- Job: the insulating floor of a twelve-wire terminal block. It carries the busbar, stops the wires and holds the cover.
- Datum: centre of the underside; x across, y along, z up.
- Busbar: 28.4 long, 25.1 wide over its flared walls, 7.2 high; underside at z 3.0. The wires pass through it and stop at the same level.
- Cover: hollow 27.2 x 30.3, ceiling at z 10.5. Six windows a side, 1.6 wide, at y ±2.575, ±7.725 and ±12.875; sills at z 2.95, at the ends 3.2; tops at z 5.3. Side walls 0.7 thick, eased to 0.45 at the end windows. End faces at y ±15.75, where the next block meets them; end cut-outs 6.0 wide, 3.3 high. Parts hang to z 9.9 over the end edges, within x ±8.5.
- Rail adapter: grips ledges 24.5 over both, 1 high, on a foot 21.8 wide; free to z 2.2.
- Next block: low dovetail 3.3 wide, 2.3 high, 1.3 proud at +y; its groove at -y.
- Load: 60 N lifting the cover.
- 450 V, 6.3 mm creepage, V-0, 100 °C.
- 500,000 a year.

The base has to insulate, snap and carry fine detail on every side, so I mould it in PA6 V0, with slides for the ledges and catches.

It is a tray. The floor lies at z 3.0, and the rim rises to 10.3, just under the cover's ceiling. The height is for creepage: a path from the busbar has to climb the rim and come down outside it to a window. The end rims stop at 9.5 over the middle 17 mm, to clear what hangs there.

Twelve catches, 1.4 wide, have flat undersides on the sills and 30 degree slopes above, so the cover rides over them. The middle ones overlap the wall by 0.6 mm. If four of them take the 60 N, that is 15 N on 0.84 mm², about 18 MPa. The end ones are 0.15 shorter, since the cover's corners give less.

Lugs 5.8 wide locate the ends. The thick foot is cored from below to leave a 1 mm floor.

CAD program (build123d, mm):

```python
"""Base."""

from math import radians, tan
from build123d import *

LENGTH = 31.5
PORTS, PITCH = 6, 5.15
DRAFT = 0.5
PLAY = 0.1
GAP = 0.2
ROW = [(k - (PORTS - 1) / 2) * PITCH for k in range(PORTS)]
EDGE_R = 0.25
SLOT_Z = 2.2
FOOT_W = 21.8
WINDOW_W = 1.6
SILLS = [3.2] + [2.95] * (PORTS - 2) + [3.2]
CUSP_R = 0.35
TAIL_FLARE = 0.5
TAIL_OUT = 1.3
TAIL_LAND = 0.4
TIP_OUT = 0.7
ROOM_W = 27.2
ROOM_L = 30.3
ROOM_R = 0.5
DECK_Z = 10.5
BAR_Z = 3
TONGUE_W = 2.65
BAR_L = ROW[-1] - ROW[0] + TONGUE_W
TRAY_W = 25.2
BASE_W, BASE_L = ROOM_W - 2 * PLAY, ROOM_L - 2 * PLAY
RELIEF_W, RELIEF_Z = 17, 9.5
LEDGE_W, LEDGE_H, LEDGE_R = 24.5, 1, 1
LUG_W, LUG_H, SOCKET_W, SOCKET_H = 5.8, 3.15, 3.3, 2.4
CATCH_TIPS = [14.05] + [14.2] * (PORTS - 2) + [14.05]
CATCH_LAND, CATCH_ANGLE = 0.55, 30
CORING_W, CORING_L, CORING_X = 9.2, 4, 5.2


def level(z):
    return Plane.XY.offset(z)


def tail_outline(width, play=0):
    """The dovetail's section, standing out toward -y."""
    neck, half, out = width / 2 - TAIL_FLARE + play, width / 2 + play, TAIL_OUT + play
    side = [(half, -out), (half, TAIL_LAND - TAIL_OUT), (neck, 0)]
    with BuildSketch() as section:
        Polygon(*side, *[(-x, y) for x, y in reversed(side)], align=None)
    return section.sketch


section, socket = tail_outline(SOCKET_W), tail_outline(SOCKET_W, PLAY)
with BuildPart() as tail:  # for the next block's socket, pointed to find it
    for z, w, out in (0, SOCKET_W, TAIL_OUT), (SOCKET_H / 2, SOCKET_W, TAIL_OUT), (SOCKET_H - PLAY, SOCKET_W / 2, TIP_OUT):
        with BuildSketch(level(z)):
            Rectangle(w, out, align=(Align.CENTER, Align.MAX))
    loft(ruled=True)
    extrude(section, amount=SOCKET_H, mode=Mode.INTERSECT)
with BuildPart() as base:
    with BuildSketch():
        RectangleRounded(BASE_W, BASE_L, ROOM_R)
    extrude(amount=DECK_Z - GAP, taper=DRAFT)
    with Locations((-FOOT_W, 0), (FOOT_W, 0)):
        Box(FOOT_W, LENGTH, 2 * SLOT_Z, mode=Mode.SUBTRACT)
    with BuildSketch():
        RectangleRounded(LEDGE_W, BASE_L, LEDGE_R)
    extrude(amount=LEDGE_H, taper=DRAFT)
    with BuildSketch(Plane.XZ):  # lugs
        RectangleRounded(LUG_W, LUG_H, EDGE_R, align=(Align.CENTER, Align.MIN))
    extrude(amount=LENGTH / 2, both=True)
    for y, sill, tip in zip(ROW, SILLS, CATCH_TIPS):  # catches
        root = BASE_W / 2 - PLAY
        with BuildSketch(Plane.XZ.offset(-y)):
            Polygon((root, sill), (tip, sill), (tip, sill + CATCH_LAND),
                    (root, sill + CATCH_LAND + (tip - root) / tan(radians(CATCH_ANGLE))), align=None)
            mirror(about=Plane.YZ)
        extrude(amount=WINDOW_W / 2 - PLAY, both=True)
    with BuildSketch(level(BAR_Z)):  # tray; its floor stops the wires, its rim gives over 6.3 of creepage
        Rectangle(TRAY_W, BAR_L + 2 * PLAY)
    extrude(amount=DECK_Z, taper=-DRAFT, mode=Mode.SUBTRACT)
    with BuildSketch(level(RELIEF_Z)):  # the end rims clear springs and stem guides
        Rectangle(RELIEF_W, LENGTH)
    extrude(amount=DECK_Z - RELIEF_Z, taper=-DRAFT, mode=Mode.SUBTRACT)
    with BuildSketch():  # the foot is cored out
        with GridLocations(2 * CORING_X, PITCH, 2, PORTS - 1):
            RectangleRounded(CORING_W, CORING_L, CUSP_R)
    extrude(amount=BAR_Z - LEDGE_H, taper=2 * DRAFT, mode=Mode.SUBTRACT)
    extrude(socket.moved(Pos(0, -LENGTH / 2) * Rot(Z=180)), amount=SOCKET_H, mode=Mode.SUBTRACT)
    add(tail.part.moved(Pos(0, LENGTH / 2) * Rot(Z=180)))

result = base.part
```
